This part forms the chamber of an oil-sealed vane vacuum pump. Datum: rotor axis at mid-length; x sideways, y up, z toward the motor.

- At least 100 L/min at 3,450 rpm.
- Rotor: Ø50 x 30.96, turning from the inlet side round the bottom to the outlet. Its two vanes, 5.92 thick, may extend 8 mm. Closest approach is at the top, 0.03 mm; end play 0.04.
- Flat plates close both ends, each held by M4 screws at (28.5, 15.5) and (-30.5, -20). M5 screws pass through at (±18, 28), (±24, -30).
- Gas arrives through the +z plate by a Ø7 hole at (-29, 28).
- Outlet valve: flat strip, 28.5 across by 18 along z, M3 screws at x -9.5, z ±4.5. It closes a hole of up to 7 mm at x 10 and must stay under oil, though the bath stands only at y 16.
- Room: x ±39, y -42 to 44.
- 20,000 a year.

Eight millimetres of vane travel on a 50 mm rotor gives a 58 mm bore, set 3.97 mm below the axis to leave the 0.03 mm gap. At 31 mm long it sweeps about 34 cm³ a turn, 117 L/min.

The outline is constant along the axis, so it is pressed and sintered in steel, inlet port included. The port is a slot 8 mm wide and 7.5 mm deep, open at one end, with 4.5 mm of wall outside it against the oil. Bore, ends and valve seat are ground, since they do the sealing.

The valve seat lies at y 34, above the bath. Side walls rise 7 mm beside it, and with the end plates they make a cup that holds pumped oil over the valve. The 7 mm outlet is drilled down from this seat. A milled groove 2.5 mm deep in the bore leads the gas to it. The M4 threads are 8.5 mm deep in each end.

The model, in OpenSCAD:

```openscad
// Cylinder.

$fn = 192;
eps = 0.01;

PITCH = [[3, 0.5], [4, 0.7], [5, 0.8], [6, 1], [10, 1], [20, 1.5]];
CLEAR = [[3, 3.4], [4, 4.5], [5, 5.5]];
INLET_Y = -29;
SUCTION = [INLET_Y, 28];
BORE = 58;
ROTOR_D = 50;
CHAMBER = 31;
CYLINDER_WALL = 4.5;
GAP = 0.03;
OFFSET = (BORE - ROTOR_D) / 2 - GAP;
MODULE_SCREWS = [[18, 28], [-18, 28], [-24, -30], [24, -30]];  // M5, right through
PLATE_SCREWS = [[28.5, 15.5], [-30.5, -20]];  // each plate to the cylinder
PLATE_THREAD = 8.5;
WELL_W = 34;  // a cup between the end plates; the oil that is pumped keeps it full over the valve strip
WELL_DEPTH = 7;
DECK = 34;  // valve deck and outlet
OUTLET_Y = 10;
OUTLET_D = 7;
OUTLET_DEPTH = 16;
RELIEF_D = 25;  // groove in the bore that leads to the outlet
RELIEF_W = 7;
RELIEF_DEPTH = 2.5;
RELIEF_ANGLE = 56;
RELIEF_R = BORE / 2 + RELIEF_DEPTH - RELIEF_D / 2;
RELIEF = [RELIEF_R * cos(RELIEF_ANGLE), RELIEF_R * sin(RELIEF_ANGLE) - OFFSET];
PORT = [8, 7.5];  // inlet port: width, depth and its end in the bore
PORT_END = [-23, 11];
REED_SCREWS = [[4.5, -9.5], [-4.5, -9.5]];
REED_DEPTH = 5.3;
BLEND = 4;  // radius in the inner corners of the outline

module drilled(d, depth) {
    rotate_extrude()
        polygon([[0, eps], [d / 2, eps], [d / 2, -depth], [0, -depth - 0.3 * d]]);
}

function drill_depth(m, depth) = depth + 2.5 * lookup(m, PITCH);

// A blind tapped hole, down from z = 0.
module tapped(m, depth) {
    core = (m - lookup(m, PITCH)) / 2;
    bottom = drill_depth(m, depth);
    rotate_extrude()
        polygon([
            [0, eps], [m / 2, eps], [m / 2, -depth],
            [core, -depth], [core, -bottom], [0, -bottom - 0.6 * core]
        ]);
}

module inlet_port(wall = 0) {
    hull()
        for (at = [SUCTION, PORT_END])
            translate(at) circle(d = PORT[0] + 2 * wall);
}

module deck_block() {
    translate([0, DECK + WELL_DEPTH - 15])
        offset(r = 5) square([48 - 2 * 5, 30 - 2 * 5], center = true);
}

module outline() {
    // the outline is drawn larger by BLEND, then brought in to round its inner corners
    offset(r = -BLEND) offset(delta = BLEND) {
        translate([0, -OFFSET]) circle(r = BORE / 2 + CYLINDER_WALL);
        for (i = [2, 3])
            translate(MODULE_SCREWS[i]) circle(r = 6.5);
        for (at = PLATE_SCREWS)
            translate(at) circle(r = 4.5);
        deck_block();
        inlet_port(CYLINDER_WALL);
    }
}

module openings() {
    translate([0, -OFFSET]) circle(d = BORE);
    for (at = MODULE_SCREWS)
        translate(at) circle(d = lookup(5, CLEAR));
    translate([-WELL_W / 2, DECK]) square([WELL_W, WELL_DEPTH + eps]);
}

module cylinder_blank() {
    difference() {
        linear_extrude(CHAMBER, center = true)
            difference() {
                outline();
                openings();
            }
        translate([0, 0, CHAMBER / 2 - PORT[1]])
            linear_extrude(PORT[1] + eps) inlet_port();
    }
}

module relief() {
    translate(RELIEF) cylinder(d = RELIEF_D, h = RELIEF_W, center = true);
}

module outlet() {
    translate([OUTLET_Y, DECK, 0])
        rotate([-90, 0, 0]) drilled(OUTLET_D, OUTLET_DEPTH);
}

difference() {
    cylinder_blank();
    relief();
    outlet();
    for (at = REED_SCREWS)
        translate([at[1], DECK, at[0]])
            rotate([-90, 0, 0]) tapped(3, REED_DEPTH);
    for (turn = [0, 180], at = PLATE_SCREWS)
        translate(at)
            rotate([turn, 0, 0])
                translate([0, 0, CHAMBER / 2]) tapped(4, PLATE_THREAD);
}
```
